Each of a machine's two table axes needs a block at both ends: 800 a year. It carries the end of a sheet cover, closes the gap under it, and at the front also anchors the belt's tensioning screw.

Measure from the deck and from the axis's middle line. The deck has holes for M4 screws from below, 40 mm either side. The cover's roof rests at height 28 and takes M3 screws 52 mm either side; inside it is 131 mm wide. The tensioning screw is an M4 cap screw along the axis, on the middle line at height 11.75. It pulls inward with up to 600 N, and its head mustn't stand out of the machine's face.

Along the axis there is 8.5 mm of room, inward from the machine's face; the holes in deck and cover lie 4 mm in from that face.

The cover's height and the short room along the axis point to a flat bar on edge: 28 x 8 mm 6061, sawn to 127 mm, drilled and anodised. It leaves 2 mm a side inside the cover.

The tensioning screw sets the strength. Between the deck screws the bar is a beam of 80 mm span, so 600 N in the middle gives 12 N m. The 8 mm counterbore leaves 20 mm of full height, with a modulus of 20 x 8² / 6 = 213 mm³, and the stress is 56 MPa. The pull also tips the block over its inner edge, 4 mm from the deck screws: 600 x 11.75 / (4 x 2) = 880 N on each M4. Their threads are 10 mm deep.

The counterbore is 4 mm deep, which hides the head and leaves 4 mm under it. All four blocks have it, so there is one piece to make and stock, though the rear ones don't use it.

The model, in CadQuery:

```python
"""Y end block."""

import cadquery as cq

PITCH = {3: 0.5, 4: 0.7, 5: 0.8, 6: 1, 8: 1.25}
TAP_DRILL = {3: 2.5, 4: 3.3, 5: 4.2, 6: 5, 8: 6.8}
CLEAR = {3: 3.4, 4: 4.5, 5: 5.5, 6: 6.6, 8: 9}
COUNTERBORE = {3: 6.5, 4: 8, 5: 9.5, 8: 14}

BELT_MID = 11.75
FORK_DRAW, FORK_GRIP = [(0, BELT_MID)], 4  # one screw in line with the belt draws it tight
Y_END_T, Y_END_HALF, Y_END_H = 8, 63.5, 28
Y_END_SCREW_Y = 40
Y_COVER_SCREW_Y = 52


def both(size, middle=0):
    return (middle - size, middle + size)


def tapped(m, depth):
    """Sizes of a blind tapped hole: the thread, then the tap drill running on below it."""
    return TAP_DRILL[m], m, depth, depth + 3 * PITCH[m]


end = (
    cq.Workplane("XY")
    .box(Y_END_T, 2 * Y_END_HALF, Y_END_H, centered=(True, True, False))
    .faces("<Z")
    .workplane(origin=(0, 0, 0))
    .pushPoints([(0, y) for y in both(Y_END_SCREW_Y)])
    .cboreHole(*tapped(4, 10))
    .faces(">Z")
    .workplane(origin=(0, 0, 0))
    .pushPoints([(0, y) for y in both(Y_COVER_SCREW_Y)])
    .cboreHole(*tapped(3, 8))
    .faces("<X")
    .workplane(origin=(0, 0, 0))
    .pushPoints(FORK_DRAW)
    .cboreHole(CLEAR[4], COUNTERBORE[4], Y_END_T - FORK_GRIP)
)

result = end
```
